This bracket carries the drive that swings a prosthetic thumb across the palm. Datum: the worm wheel's centre; z along its shaft toward the wrist, x toward the little finger, y to the hand's back.

- Wheel: 15.2 mm across, hub 9.9 long, on a 5 mm shaft in flanged bushes 6 mm outside. The swivel's fork faces stand at z = ±7.6; bush flanges are 0.5 thick.
- Worm: along x at y = 10, 11.9 mm long, between two guides with 2.5 mm flanges and 4.5 mm shanks.
- Motor: on the +x side, 4.5 mm pilot, two M1.6 screws 10.4 mm apart in y.
- Wrist plate: at z = 25, M3 screws at x = 13.5 and 28.5, 1.5 mm pin at x = 21, all at y = 8.5. Beside the toe, from z = 19.5 to the plate, the palm frame begins at y = 12.1; behind the motor wall a finger's motor begins at y = 17.5.
- Stops: the swivel's web, 12 mm from the axis, stops 5° off square on the -x side; its spur stops against y = 5.
- Cable clip: holds the thumb's lead, by an M2 screw into the leg from the -x side at y = 8.5, z = 17.9.

Loads: 1.6 N·m about z, 230 N worm thrust, 25 N sideways 90 mm above the plate. 200 yearly.

Wheel, worm and motor must hold their centres under 230 N, so one piece carries all three. It is milled from 7075-T6, with the case cut first while the leg is still part of the block.

The case is 14 mm wide, which with both bush flanges leaves 0.1 mm a side in the fork. Its 17 × 10 mm cavity takes the guides and leaves the worm 0.1 mm of float. The motor wall is 4.5 mm thick. Its inner screw sits behind the worm's room, so a 3.2 mm hole through the far wall lets screw and key in.

A nose on that far wall, cut to the web's 5°, stops the swivel. The leg's face at y = 5 stops the spur.

The leg is 6.5 × 7 mm. The 25 N bends it with about 2 N·m, some 42 MPa. Its toe is 8 mm thick for the blind M3 threads and ends at y = 12, just clear of the frame. A small tapped hole in the leg can hold a cable clip.

CAD program (CadQuery, mm):

```python
"""Thumb base. The opposition drive's case, on a leg that stands on the wrist plate; a nose on its far wall stops the swivel"""

import math
import cadquery as cq

WRIST_Y = -3.5
OPPOSITION_AT = (21, -22.5, 57)
THUMB_HEADING = -15  # the thumb's plane from the palm's; this and the places above are in the hand's frame, whose x and z run against the part's
PITCH = {2: 0.4, 3: 0.5}
RIGHT = (1, 0, 0)
LEFT = (-1, 0, 0)
UP = (0, 0, 1)
DOWN = (0, 0, -1)
SPRING_PIN_D = 1.5
MOTOR_PCD = 10.4
MOTOR_WALL = 4.5
MOTOR_PILOT_D = 4.5
MODULE = 0.5
TEETH = 28
WORM_D = 6
CENTRES = (MODULE * TEETH + WORM_D) / 2
CASE_W, CAVITY_W, CAVITY_L, CAVITY_R, CASE_R = 14, 10, 17, 1.6, 5
CASE_X, CASE_Y, FAR_WALL_Y = (-11, CAVITY_L / 2 + MOTOR_WALL), (2.5, 17), 13.3
GUIDE_D = MOTOR_PILOT_D
THUMB_BUSH_D = 6
WEB_X = (12, 16.2)
OPPOSITION_RANGE = (-10, 80)
STOP_NOSE_Y, STOP_NOSE_W = 6.6, 9.2  # the base's stop for the swivel's web
DECK_Z = 32  # the wrist plate's face, in the hand's frame too, as are the screws and pin below, which count from the wrist's axis
WRIST_SCREW_X, WRIST_SCREW_Y = 7.5, 10.5
BASE_PIN = (0, -WRIST_SCREW_Y)
FOOT_H = 7
LEG_X, LEG_Y = (6.5, CASE_X[1]), (5, 12)  # the thumb base's leg, in its case's frame
CLAMP_SCREW_Z = 17.9
LEG_END, LEG_TOE = OPPOSITION_AT[2] - DECK_Z, OPPOSITION_AT[0] + WRIST_SCREW_X + 3.5


def drill(body, kind, d, at, along, depth, sink=0, blind=False):
    """Cuts the hole into the body."""
    at, along = cq.Vector(at), cq.Vector(along)
    body = body.cut(cq.Solid.makeCylinder(d / 2, depth, at, along))
    if blind:
        r = d / 2
        if kind == "tap":
            r, depth = (d - PITCH[d]) / 2, depth + 2 * PITCH[d]
            body = body.cut(cq.Solid.makeCylinder(r, depth, at, along))
        body = body.cut(cq.Solid.makeCone(r, 0, 0.6 * r, at + along * depth, along))
    if sink:
        body = body.cut(cq.Solid.makeCone(sink / 2, d / 4, sink / 2 - d / 4, at, along))
    return body


def on_web(y):
    """The point at that y of the base where the swivel's web stands when the thumb is right back."""
    heading = math.radians(OPPOSITION_RANGE[0] - THUMB_HEADING)
    return -(WEB_X[0] + y * math.sin(heading)) / math.cos(heading), y


STOP_NOSE_X = on_web(CENTRES)[0]


def worm_case():
    """Two cheeks for the wheel's bushes between two walls for the worm's thrust guides."""
    (far, near), (low, high), wall = CASE_X, CASE_Y, CAVITY_L / 2
    cavity = cq.Workplane("XY").box(CAVITY_L, 40, CAVITY_W).edges("|Y").fillet(CAVITY_R)
    return (
        cq.Workplane("XY")
        .moveTo(-CASE_R, 0)
        .threePointArc((0, -CASE_R), (CASE_R, 0))
        .lineTo(CASE_R, low)
        .lineTo(near, low)
        .lineTo(near, high)
        .lineTo(wall, high)
        .lineTo(wall, FAR_WALL_Y)
        .lineTo(far, FAR_WALL_Y)
        .lineTo(far, low)
        .lineTo(-CASE_R, low)
        .close()
        .extrude(CASE_W / 2, both=True)
        .edges(
            cq.NearestToPointSelector((CASE_R, low, 0))
            + cq.NearestToPointSelector((-CASE_R, low, 0))
            + cq.NearestToPointSelector((wall, FAR_WALL_Y, 0))
        )
        .fillet(2.1)
        .cut(cavity)
    )


instep, far = LEG_END - FOOT_H - 1, CASE_X[0]
leg_mid_y = sum(LEG_Y) / 2

nose_plan = (
    cq.Workplane("XZ")
    .polyline([(far, -CASE_W / 2), (far, CASE_W / 2), (STOP_NOSE_X, STOP_NOSE_W / 2), (STOP_NOSE_X, -STOP_NOSE_W / 2)])
    .close()
    .extrude(20, both=True)
)
nose = (
    cq.Workplane("XY")
    .polyline([(far, CASE_Y[0]), (far, FAR_WALL_Y), on_web(CENTRES), on_web(STOP_NOSE_Y)])
    .close()
    .extrude(CASE_W / 2, both=True)
    .intersect(nose_plan)
)

leg = (
    cq.Workplane("XZ", origin=(0, LEG_Y[1], 0))
    .polyline([(LEG_X[0], CASE_W / 2), (LEG_X[1], CASE_W / 2), (LEG_X[1], instep),
               (LEG_TOE, instep), (LEG_TOE, LEG_END), (LEG_X[0], LEG_END)])
    .close()
    .extrude(LEG_Y[1] - LEG_Y[0])
    .edges(cq.NearestToPointSelector((LEG_X[1], leg_mid_y, instep)))
    .fillet(4)
)

base = (
    nose.union(worm_case())
    .union(leg)
    .edges("|Y")
    .edges(cq.NearestToPointSelector((LEG_X[0], leg_mid_y, CASE_W / 2)))
    .fillet(2.1)
)

base = drill(base, "ream", THUMB_BUSH_D, (0, 0, -CASE_W / 2), UP, CASE_W, sink=THUMB_BUSH_D + 0.6)
base = drill(base, "ream", GUIDE_D, (CASE_X[1], CENTRES, 0), LEFT, CASE_X[1] - STOP_NOSE_X, sink=GUIDE_D + 0.6)
for side in (-1, 1):
    base = drill(base, "drill", 1.7, (CASE_X[1], CENTRES + side * MOTOR_PCD / 2, 0), LEFT, MOTOR_WALL)
# lets the inner motor screw and its key in
base = drill(base, "drill", 3.2, (STOP_NOSE_X, CENTRES - MOTOR_PCD / 2, 0), RIGHT, -CAVITY_L / 2 - STOP_NOSE_X)

for kind, d, x, depth in (("tap", 3, -WRIST_SCREW_X, 5.7), ("tap", 3, WRIST_SCREW_X, 5.7), ("drill", SPRING_PIN_D, BASE_PIN[0], 5)):
    place = (OPPOSITION_AT[0] - x, WRIST_Y - WRIST_SCREW_Y - OPPOSITION_AT[1], LEG_END)
    base = drill(base, kind, d, place, DOWN, depth, blind=True)
base = drill(base, "tap", 2, (LEG_X[0], leg_mid_y, CLAMP_SCREW_Z), RIGHT, 4.2, blind=True)

result = base
```
